- The heart of a plastic spray disc: it passes the motor's torque to the disc and takes the clamping force.
- The spindle is 4 mm across, with a flat 1.5 mm from its axis. A 5 mm shoulder bears on the upper end, and an M4 lock nut, 7 mm across flats, on the lower.
- The disc's plastic hub is 15 mm across and 4 mm thick, and is moulded round this part.
- 20,000 rpm; torque peaks at 0.035 N m.
- Constantly wet with pesticide or fertiliser.
- Four per aircraft, 2,000 a year.

Plastic under a tight nut creeps, and the disc would work loose. The bush is therefore 5 mm long in a 4 mm hub: it stands 0.5 mm proud at each end, and shoulder and nut clamp only steel.

The bore is 4.02 mm with a flat 1.52 mm from the axis, so it slides on with 0.02 mm to spare and keeps the disc centred at 20,000 rpm. The flat drives it. At peak torque the force on the flat's edge is about 0.035 N m / 1.3 mm = 27 N, which is nothing for steel but would slowly wear plastic.

An outside diameter of 9 mm gives the nut a full seat and leaves 3 mm of plastic round it. The surface is knurled so that the moulding can't turn on it.

The steel is stainless 316, whose molybdenum helps it to resist pitting in chlorides, which many liquid fertilisers contain. Stainless 303 cuts more freely, but the sulphur that makes it do so also lets it pit there, and passivating doesn't cure that. The bush is turned and parted from bar, the flatted bore is broached, and the finished piece is passivated before the hub is moulded round it.

The model, in CadQuery:

```python
"""Disc bush."""

import cadquery as cq

DISC_FLAT = 1.5
BUSH_D, BUSH_Z, BUSH_BORE = 9, (-182.5, -177.5), 4.02  # the nut clamps a knurled bush of stainless 316, which is moulded in
BUSH_MID = sum(BUSH_Z) / 2


def flatted(d, flat, height):
    """A round bar with a flat toward +x, that far from its centre."""
    bar = cq.Workplane("XY").circle(d / 2).extrude(height, both=True)
    beyond = cq.Workplane("XY").center(flat + d / 2, 0).rect(d, d).extrude(height, both=True)
    return bar.cut(beyond)


half = BUSH_Z[1] - BUSH_MID
result = (
    cq.Workplane("XY")
    .circle(BUSH_D / 2)
    .extrude(half, both=True)
    .cut(flatted(BUSH_BORE, DISC_FLAT + 0.02, half))  # the flat that drives it
)
```
